Please design the sprung frame that holds a 96-well filter plate in our filter press, 40 a year. A gripper drops the plate in from above; its foot is 127.76 x 85.48 mm, with wells up to 8.2 mm at 9 mm pitch.

All positions are from the frame's centre. Four guide sleeves of 10 mm diameter, at 88 mm left and right and 42 mm front and back, are pressed in and slide on posts. The press head pushes plate and frame down 39 mm, then clamps them with up to 2,590 N.

The frame lands on a nest rim measuring 149 x 110 mm outside and 135.4 x 93.2 mm inside. A plain collection plate stands 1.35 mm above that rim, its top within 126 x 84 mm. Deeper plates stand higher, and the frame then lands on them instead. Air blown through the wells must be able to escape.

Uprights stand 106 mm to either side, and a panel 61 mm behind. Filtrate, water and 70% ethanol will wet it.

The frame has to locate one plate, clear another below it and pass the clamp force between them. I mill it from 6061-T6 in two set-ups, as 40 a year would not repay a mould, and anodise it black.

The 128.4 x 86.2 mm pocket leaves the plate about 0.7 mm of play. Its upper 6 mm flares at 30 degrees, which catches a plate up to 3.5 mm off centre. Drilled corner reliefs let the plate's corners seat. The 112 x 74 mm window clears the outermost 8.2 mm wells and leaves a ledge under the plate's foot.

Underneath, a 1.5 mm recess clears the plain collection plate by 0.15 mm. It is 126.5 x 84.5 mm, so except at the vents the outer 0.5 mm of the filter plate's foot still stands over the full 3 mm floor. For venting, a channel 40 mm wide and 2 mm deep runs 5.5 mm past each end of the nest and lets the air out.

At 202 mm long, the frame passes the uprights with 5 mm each side.

The model, in OpenSCAD:

```openscad
// Filter frame.

$fn = 96;
eps = 0.01;

POCKET_L = 128.4;
POCKET_W = 86.2;
LEAD_IN = 6;
LEAD_ANGLE = 30;
LEAD_R = 1;
NEST_W = 110;
FRAME_L = 202;
FRAME_T = 11;
FRAME_POCKET = 8;
// under the frame, for the top of the collection plate
RECESS = [126.5, 84.5];
RECESS_DEPTH = 1.5;
VENT = [160, 40];
VENT_DEPTH = 2;
POST = [88, 42];

module four(x, y) {
    for (i = [1, -1], j = [1, -1])
        translate([i * x, j * y]) children();
}

module rounded(size, radius) {
    offset(r = radius)
        square([size[0] - 2 * radius, size[1] - 2 * radius], center = true);
}

module chamfered(length, width, height, corner) {
    linear_extrude(height)
        hull() {
            square([length - 2 * corner, width], center = true);
            square([length, width - 2 * corner], center = true);
        }
}

// A cutter from the underside up to depth.
module recess(size, radius, depth) {
    translate([0, 0, -eps])
        linear_extrude(depth + eps) rounded(size, radius);
}

// An SBS nest: lead-in, relieved corners, and a ledge round a window.
module plate_pocket(top, depth, lead_in, window) {
    translate([0, 0, top - depth])
        linear_extrude(depth + eps)
            square([POCKET_L, POCKET_W], center = true);

    translate([0, 0, top - lead_in])
        hull()
            four(POCKET_L / 2 - LEAD_R, POCKET_W / 2 - LEAD_R)
                cylinder(h = lead_in + eps, r1 = LEAD_R,
                         r2 = LEAD_R + (lead_in + eps) * tan(LEAD_ANGLE));

    translate([0, 0, top - depth])
        four(POCKET_L / 2 - 1.2, POCKET_W / 2 - 1.2)
            cylinder(h = depth + eps, d = 6);

    recess(window, 3, top + eps);
}

difference() {
    chamfered(FRAME_L, NEST_W, FRAME_T, 2);
    plate_pocket(FRAME_T, FRAME_POCKET, LEAD_IN, [112, 74]);
    recess(RECESS, 3, RECESS_DEPTH);
    recess(VENT, 7, VENT_DEPTH);
    four(POST[0], POST[1])
        translate([0, 0, -eps]) cylinder(h = FRAME_T + 2 * eps, d = 10);
}
```
